It drives one wheel of a rail cart from the differential and carries that wheel outside its bearing. Distances run outward from the cart's centre plane, in mm.

- Side gear: internal spline, module 1, 14 teeth, from 8 to 23. Inboard of it the differential's cross pin reaches out to 5.
- Passage through the differential: 17.5 bore, up to 42.
- Seal for a 17 shaft, 45.5 to 52.5. The shaft goes in from outside, through this seal.
- Ball bearing 6204 (20 x 47 x 14) from 152, then a 9 long spacer.
- Wheel hub: bore 20, from 175 to 211, with a 6 wide key, a 3 thick washer and an M16 x 1.5 castle nut with a 4 split pin.
- Torque 31 N m at most. The wheel rolls at radius 94 and can take 1,010 N up and 1,010 N outward at the rail, 6 outside the wheel's middle, turning at 130 rpm.
- 600 a year.

Bending at the bearing decides the material. The rail bears 40 mm outside the bearing's middle, so the two forces give 1,010 x (40 + 94) mm = 135 N m. That is 172 MPa in a 20 mm seat, reversed at every turn. I use quenched and tempered 42CrMo4, turned on centres, with the spline hobbed and the seats ground.

Everything inboard must pass the seal, so the spline is 16 mm across and the seal's track 17. From there the shank widens as a cone to a 27.5 mm collar, the bearing's abutment. Its root has a 0.8 mm radius, which clears the bearing's corner. That notch still raises the stress, so long running on one flank at full load needs a fatigue test.

The thinnest section is the 11.4 mm neck, where the hob runs out: 31 N m gives 107 MPa in shear. It is bent as well, since a single ball bearing can't hold the 135 N m alone. The spline's middle, 143.5 mm inboard of the bearing's, pushes back with 940 N. At the neck's outer end, 18.5 mm from there, that makes 17 N m or 120 MPa, reversed at every turn. Together they come to 221 MPa, well below the steel's yield point of some 750 MPa, but the fatigue test must cover the neck too. A sharp corner at 34, the neck's outer end, would invite a fatigue crack, so it is turned with a 1 mm radius. Spline and seal track are induction-hardened against wear.

The model, in CadQuery:

```python
"""Half shaft."""

import math
import cadquery as cq

SEAT = 0.01  # k5 on a shaft under a bearing
SLIDE = 0.03
GAUGE = 386
WHEEL_W = 36
HUB_BORE = 20
BACKLASH = 0.08
SPLINE = dict(module=1, teeth=14, shift=0, z0=7, z1=23)


def pitch_radius(gear):
    return gear["module"] * gear["teeth"] / 2


def tip_radius(gear):
    return pitch_radius(gear) + gear["module"] * (1 + gear["shift"])


def root_radius(gear):
    return tip_radius(gear) - 2.25 * gear["module"]


def polar(radius, angle):
    return (radius * math.cos(math.radians(angle)), radius * math.sin(math.radians(angle)))


BEARINGS = {"6204": (20, 47, 14)}
SEAL_BORE = 17
HUB_SEAT = 152
SHAFT_NECK, SHAFT_SEAL_SEAT, SHAFT_COLLAR, COLLAR_L, SHAFT_LEAD = (11.4, 34), 60, 27.5, 6, 0.8
SEAT_R, NECK_R = 0.8, 1  # at the collar's root and at the neck's outer end
HUB_OUT = GAUGE / 2 + WHEEL_W / 2
THREAD_D = 16
THREAD_RELIEF = (13.7, HUB_OUT + 2)
SHAFT_END = HUB_OUT + 25
COTTER_Z = HUB_OUT + 18.5
COTTER_D = 4
SHAFT_WAIST, THREAD_START = SEAL_BORE - 0.4, HUB_OUT - 2
WHEEL_KEY = dict(w=6, l=25, shaft=3.5, z=GAUGE / 2)  # DIN 6885 A


def turned(*corners):
    """A round piece from the corners (radius, z) of its half section."""
    return cq.Workplane("XZ").polyline(corners).close().revolve(360, (0, 0, 0), (0, 1, 0))


def steps(start, *lengths, lead):
    """Corners (radius, z) along a shaft from start through (diameter, end) pairs, with a chamfer on each shoulder."""
    corners = []
    for k, (d, end) in enumerate(lengths):
        before, after = (lengths[j][0] if 0 <= j < len(lengths) else 0 for j in (k - 1, k + 1))
        corners += [(d / 2 - lead, start), (d / 2, start + lead)] if d - before > 2.5 * lead else [(d / 2, start)]
        corners += [(d / 2, end - lead), (d / 2 - lead, end)] if d - after > 2.5 * lead else [(d / 2, end)]
        start = end
    return corners


def toothed(gear, backlash=BACKLASH):
    """The toothed length: involute teeth, 20 degrees, with one tooth on +x."""
    teeth, pitch, root, tip = gear["teeth"], pitch_radius(gear), root_radius(gear), tip_radius(gear)
    pressure = math.radians(20)
    base = pitch * math.cos(pressure)
    involute = lambda a: math.tan(a) - a
    thick = (math.pi / 2 + 2 * gear["shift"] * math.tan(pressure)) / teeth - backlash / (2 * pitch) + involute(pressure)
    flank = [(r, math.degrees(thick - involute(math.acos(base / r)))) for r in (base + (tip - base) * (k / 4) ** 1.5 for k in range(5))]
    foot = flank[0][1]
    shape = cq.Workplane("XY", origin=(0, 0, gear["z0"])).moveTo(*polar(root, -foot))
    for middle in (360 * k / teeth for k in range(teeth)):
        rising = [polar(r, middle - a) for r, a in flank]
        falling = [polar(r, middle + a) for r, a in reversed(flank)]
        shape = (
            shape.lineTo(*rising[0])
            .spline(rising[1:], includeCurrent=True)
            .threePointArc(polar(tip, middle), falling[0])
            .spline(falling[1:], includeCurrent=True)
            .lineTo(*polar(root, middle + foot))
            .threePointArc(polar(root, middle + 180 / teeth), polar(root, middle + 360 / teeth - foot))
        )
    return shape.close().extrude(gear["z1"] - gear["z0"])


def keyway(key, d):
    """The pocket for a key on the +x side of a shaft."""
    return cq.Workplane("YZ", origin=(d / 2 - key["shaft"], 0, key["z"])).slot2D(key["l"], key["w"], 90).extrude(key["w"])


def shoulder_root(body, z):
    """The smallest round edge of a body at height z."""
    return body.edges("%CIRCLE").filter(lambda e: abs(e.Center().z - z) < SEAT).sort(lambda e: e.radius())[0]


RING_Z = HUB_SEAT + BEARINGS["6204"][2]

# The shaft's steps from its inner end; the shank is a cone from the waist to the collar.
lengths = [(SHAFT_NECK[0], SPLINE["z1"]), SHAFT_NECK, (SEAL_BORE, SHAFT_SEAL_SEAT), (SHAFT_WAIST, HUB_SEAT - COLLAR_L), (SHAFT_COLLAR, HUB_SEAT)]
lengths += [(HUB_BORE + SEAT, RING_Z), (HUB_BORE - SLIDE, THREAD_START), THREAD_RELIEF, (THREAD_D, SHAFT_END)]
core = [c for c in steps(SPLINE["z0"], *lengths, lead=SHAFT_LEAD) if c[1] > SPLINE["z1"] and c[1] != HUB_SEAT - COLLAR_L]

CENTRE_D = 4  # centre holes, 60 degrees
CENTRE_DEPTH = CENTRE_D / 2 / math.tan(math.radians(30))

shank = turned((0, SPLINE["z1"]), (SHAFT_NECK[0] / 2, SPLINE["z1"]), *core, (0, SHAFT_END))
shank = shoulder_root(shank, SHAFT_NECK[1]).fillet(NECK_R)
shank = shoulder_root(shank, HUB_SEAT).fillet(SEAT_R)

spline = toothed(SPLINE)
tip = tip_radius(SPLINE)
for end, inward in ((SPLINE["z0"], 1), (SPLINE["z1"], -1)):
    spline = spline.cut(
        turned(
            (tip - 2 * SHAFT_LEAD, end - inward * SHAFT_LEAD),
            (tip + SHAFT_LEAD, end - inward * SHAFT_LEAD),
            (tip + SHAFT_LEAD, end + 2 * inward * SHAFT_LEAD),
        )
    )

shaft = spline.union(shank)
for end, inward in ((SPLINE["z0"], 1), (SHAFT_END, -1)):
    shaft = shaft.cut(turned((0, end), (CENTRE_D / 2, end), (0, end + inward * CENTRE_DEPTH)))
shaft = shaft.cut(keyway(WHEEL_KEY, HUB_BORE))
shaft = shaft.cut(cq.Workplane("YZ", origin=(0, 0, COTTER_Z)).circle(COTTER_D / 2).extrude(THREAD_D, both=True))

result = shaft
```
